A sonar hangs under an underwater vehicle on an open steel channel. Above the sonar the channel's edges could catch weed or a loose line, and a soft cover is wanted there.

Sizes are from the sonar's axis and its top face:
- The sonar is 50 mm across.
- The channel stands behind it, 32 mm wide. Its back face is 41 mm from the axis and ends 45 mm above the top face, and its two outer bends have a 3 mm radius.
- A clamp band round the sonar ends 29 mm below the top face.
- The channel's feet begin to turn outward 53 mm above the top face. The heads of their four screws hang down to 50.5 mm above it.
- The cover must overlap the sonar and leave band and feet free.
- It goes on with the sonar in place.
- Fresh and salt water, slow flow, 0 to 45 °C.
- One a year.

The cover has to go round parts that are already mounted, so it is an open strip and not a closed tube. Neoprene stands up to salt water and is soft enough to wrap.

The strip is 3 mm thick, 68 mm high and about 200 mm long, cut flat with a knife along a steel rule. A laser is ruled out: neoprene holds chlorine, and burning it gives off hydrogen chloride. It is then wound round sonar and channel: a 25 mm inside radius round the sonar, two straight sides, and 3 mm radii on the channel's bends. The seam lies on the channel's flat back, with a 1 mm gap, where the strip can be glued down. Only the top 4 mm of the seam stand free, above the end of that back.

It reaches from 19 mm below the sonar's top face to 49 mm above it. That leaves 10 mm to the clamp band, 4 mm to the turned feet and 1.5 mm to the heads of their screws. The strip stands in the key's way at the two front screws, so these are tightened before it goes on. Between band and feet, one smooth surface closes the open channel.

The part in build123d (millimetres):

```python
"""Sonar sleeve. Neoprene wound round the sonar's top end and the channel (strut) behind it; one smooth turn.
z = 0 is its lower edge, 19 mm below the sonar's top face; the sonar's axis is the z axis, and the channel stands at +x."""

import math
from build123d import *

SONAR_D = 50
STRUT_T = 1.5
STRUT_W = 32
SLEEVE_T = 3
SLEEVE_H = 68
SLEEVE_GAP = 1
CLAMP_BOSS = {42: 16, 50: 10, 75: 10}
LINER_T = 3
BAND_T = 1.5


def reach(d):
    """From a clamp's axis to the end of its boss."""
    return d / 2 + LINER_T + BAND_T + CLAMP_BOSS[d]


STRUT_X = reach(SONAR_D)
SLEEVE_CORNER = STRUT_X - STRUT_T, STRUT_W / 2 - 2 * STRUT_T
SLEEVE_LEAN = math.degrees(math.atan2(SLEEVE_CORNER[1], SLEEVE_CORNER[0]) + math.acos((SONAR_D / 2 - 2 * STRUT_T) / math.hypot(*SLEEVE_CORNER)))

big, small = (SONAR_D + SLEEVE_T) / 2, 2 * STRUT_T + SLEEVE_T / 2
with BuildPart() as sleeve:
    with BuildSketch():
        with BuildLine():
            nose = CenterArc((0, 0), big, SLEEVE_LEAN, 180 - SLEEVE_LEAN)
            corner = CenterArc(SLEEVE_CORNER, small, 0, SLEEVE_LEAN)
            Line(corner @ 1, nose @ 0)
            Line(corner @ 0, (SLEEVE_CORNER[0] + small, SLEEVE_GAP / 2))
        trace(line_width=SLEEVE_T)
        mirror(about=Plane.XZ)
    extrude(amount=SLEEVE_H, dir=(0, 0, 1))

result = sleeve.part
```
